The vertical ball screw of a gantry runs in a pair of angular contact bearings. A spacer is needed on each side of the pair: one against the screw's shoulder, one under the lock nut.

- Journal: 10 mm in diameter; the screw's shoulder is 12 mm in diameter.
- Bearings: 7000, 10 by 26 by 8 mm. The inner ring's face extends to about 15 mm in diameter; the outer ring must not be touched.
- Each spacer sits in a stationary 22 mm hole. On one side the hole is in a 5 mm plate, on the other in a 4.3 mm wall. The shoulder and the 16 mm square lock nut must stay out of those holes.
- Axial load: 1500 N when the motor stalls, besides the nut's clamping force.
- 600 a year, in a closed housing.

A plain ring serves both places: bore 10 mm, outside 15 mm, 5 mm long.

The outside diameter follows the bearing. At 15 mm the ring covers the inner ring's face and stops short of the outer ring, and it turns with 3.5 mm of air inside the 22 mm hole. The length of 5 mm carries the screw's shoulder through the plate on one side and holds the lock nut 0.7 mm clear of the wall on the other. Using one length means that the two can't be swapped by mistake.

The load is small for steel. The narrowest contact is against the 12 mm shoulder: 1500 N on 34.6 mm² is 43 MPa, before clamping. C45 turned from bar takes that easily. The end faces matter more than strength, since any error in their parallelism would tilt the bearings, so they are ground after turning.

The model, in FreeCAD:

```python
"""Z collar."""

import FreeCAD as App
import Part
from FreeCAD import Vector

bore = 10  # B7000
collar = 15
RETAINER_T = 5

ring = Part.makeCylinder(collar / 2, RETAINER_T)
ring = ring.cut(Part.makeCylinder(bore / 2, RETAINER_T + 2, Vector(0, 0, -1)))

result = ring
Part.show(result)
```
